Design the fixed but adjustable pole of a small magnet that pulls 60 times a second. The datum is the moving pole's face at rest, which is 22 mm across; distances run rearward along the common axis. This part's face normally stands at 3.75 mm. It screws through an M24 × 1.5 thread that runs from 26.5 to 48.5 mm, and a 12 mm lock nut bears on the end of that thread. It must be set by screwdriver from outside, and come out rearward. A polyurethane buffer, 9.8 mm across and 6 mm thick, has to stand 1.5 mm proud of its face; it takes knocks of 200 N. The crest pull is 48 N, and eddy currents should be kept low. The outer end sees damp hands and dust. Quantity: 600 a year.

The part carries changing flux, so I want soft iron that is cheap to turn: mild steel, zinc plated against rust.

The nose is 22 mm across, to match the moving pole, and 22 mm long. It also passes through the M24 thread, so the plunger screws out rearward. The thread covers the remaining 37 mm of the 59 mm length. At the normal setting the end stands 2.25 mm out of the lock nut. Turned in until the buffer touches, it is flush with the nut, and its slot, 2.5 mm wide and 3 mm deep, can still be reached.

A slit 1.2 mm wide and 20 mm deep cuts the nose in two and breaks the path of the eddy currents. The buffer sits in a flat-bottomed seat, 10 mm across and 4.5 mm deep, so knocks go into its floor and not into the glue.

The model, in FreeCAD:

```python
"""Plunger. z = 0 is its own face, which normally stands 3.75 behind the moving pole's face at rest; z runs rearward."""

import FreeCAD as App
import Part
from FreeCAD import Vector

AIR_GAP = 3.75  # so wide that even at resonance, where only damping limits the swing, 1.6 stay between the poles
FREE_TRAVEL = 2.25  # from rest to the buffer in the plunger, which only overvoltage or a knock reaches
POLE_D = 22
POLE_SLIT = 1.2
EDGE_BREAK, CHAMFER = 0.5, 1
PLUNGER_D = 24
PLUNGER_L = 59
PLUNGER_NOSE = 22
PLUNGER_SLIT_L = 20
DRIVER_SLOT_W, DRIVER_SLOT_H = 2.5, 3
BUFFER_SEAT_D, BUFFER_T = 10, 6  # polyurethane, 90 Shore A
BUFFER_SEAT_H = BUFFER_T - (AIR_GAP - FREE_TRAVEL)


def turned(*corners):
    """A half section (radius, z), revolved."""
    points = [Vector(r, 0, z) for r, z in corners]
    face = Part.Face(Part.makePolygon(points + points[:1]))
    return face.revolve(Vector(0, 0, 0), Vector(0, 0, 1), 360)


pole, thread = POLE_D / 2, PLUNGER_D / 2
plunger = turned(
    (0, 0), (pole - EDGE_BREAK, 0), (pole, EDGE_BREAK), (pole, PLUNGER_NOSE - CHAMFER), (thread, PLUNGER_NOSE), (thread, PLUNGER_L - CHAMFER),
    (thread - CHAMFER, PLUNGER_L), (0, PLUNGER_L))
plunger = plunger.cut(Part.makeBox(2 * PLUNGER_D, POLE_SLIT, PLUNGER_SLIT_L, Vector(-PLUNGER_D, -POLE_SLIT / 2, 0)))
plunger = plunger.cut(Part.makeCylinder(BUFFER_SEAT_D / 2, BUFFER_SEAT_H))
# Screwdriver slot
plunger = plunger.cut(Part.makeBox(
    2 * PLUNGER_D, DRIVER_SLOT_W, DRIVER_SLOT_H, Vector(-PLUNGER_D, -DRIVER_SLOT_W / 2, PLUNGER_L - DRIVER_SLOT_H)))

result = plunger
Part.show(result)
```
